Two carbon wing spars, 19.9 mm in diameter, meet inside an aircraft's body, and this part joins them. Each rises outward at 3.7°; their axes cross at the datum in the middle of the body, and their ends stop 4 mm short of it. The part carries 77 N m of bending from wing to wing in flight and up to 160 N m in a hard landing. The wings are pulled out after every flight, so the spars must slide in by hand without rattling. A plywood frame stands 12.5 mm ahead of the datum, with four holes for M4 screws 19 mm below it, at 14 and 38 mm either side. There is room for 49 mm to each side and 19 mm above. The yearly need is 60.

Two accurate bores at an angle, under high local pressure, call for a piece milled from bar. I choose 7075-T6 because the walls come down to 2.5 mm beside the bores.

The block is 92 mm long, which grips 41 mm of each spar, 25 mm thick and 29.5 high. Each bore is made from its own end, with the block on an angle plate set to the dihedral. It is drilled at 19.5 mm and finished at 20, which leaves the spar 0.1 mm of play. A cone at each mouth leads the spar in. At the end face it thins the wall to 1.4 mm beside the mouth and 0.6 mm above it, but only over the last 2 mm, where the spar doesn't bear.

At the middle the section modulus is about 3,000 mm³, so flight gives 77,000 / 3,000 = 26 MPa and the landing 53. Both are far below the alloy's yield.

A flange 6 mm thick reaches down along the frame and holds the four M4 threads, clear of the bores.

The part in FreeCAD (millimetres):

```python
"""Spar box. Takes both wing spars at their dihedral and carries their bending across the body."""

import FreeCAD as App
import Part
from FreeCAD import Vector

DIHEDRAL = 3.7
BREAK = 620
SPARS = [(20, 16, 4, BREAK - 4), (16, 14, BREAK - 100, 1004), (14, 12, 930, 1252), (12, 10, 1190, 1425)]
BOX_HALF, BOX_WIDE, BOX_TOP, BOX_FOOT, FLANGE, FLANGE_THICK = 46, 25, 15.5, -14, 10, 6  # spar box
BOX_BOLTS = (-38, -14, 14, 38)

BOLT_Z = BOX_FOOT - FLANGE / 2
BOX_DRILL, BOX_REAMED, BOX_MOUTH = 19.5, 2.5, 45

d = SPARS[0][0]
front, flange = BOX_WIDE / 2, BOX_WIDE / 2 - FLANGE_THICK
outline = [(-front, BOX_TOP), (-front, BOX_FOOT), (flange, BOX_FOOT), (flange, BOX_FOOT - FLANGE), (front, BOX_FOOT - FLANGE), (front, BOX_TOP)]
points = [Vector(-BOX_HALF, y, z) for y, z in outline]
box = Part.Face(Part.makePolygon(points + points[:1])).extrude(Vector(2 * BOX_HALF, 0, 0))

for turn in (0, 180):
    rotation = App.Rotation(Vector(0, 0, 1), turn) * App.Rotation(Vector(0, 1, 0), 90 - DIHEDRAL)
    spar = App.Placement(Vector(0, 0, 0), rotation).toMatrix()
    for tool in (
        Part.makeCylinder(BOX_DRILL / 2, 60, Vector(0, 0, -1)),
        Part.makeCylinder(d / 2, 60, Vector(0, 0, BOX_REAMED)),
        Part.makeCone(d / 2, d / 2 + 3, 3, Vector(0, 0, BOX_MOUTH)),
    ):
        box = box.cut(tool.transformed(spar))

for x in BOX_BOLTS:
    box = box.cut(Part.makeCylinder(2, FLANGE_THICK + 1, Vector(x, BOX_WIDE / 2, BOLT_Z), Vector(0, -1, 0)))

result = box.removeSplitter()
Part.show(result)
```
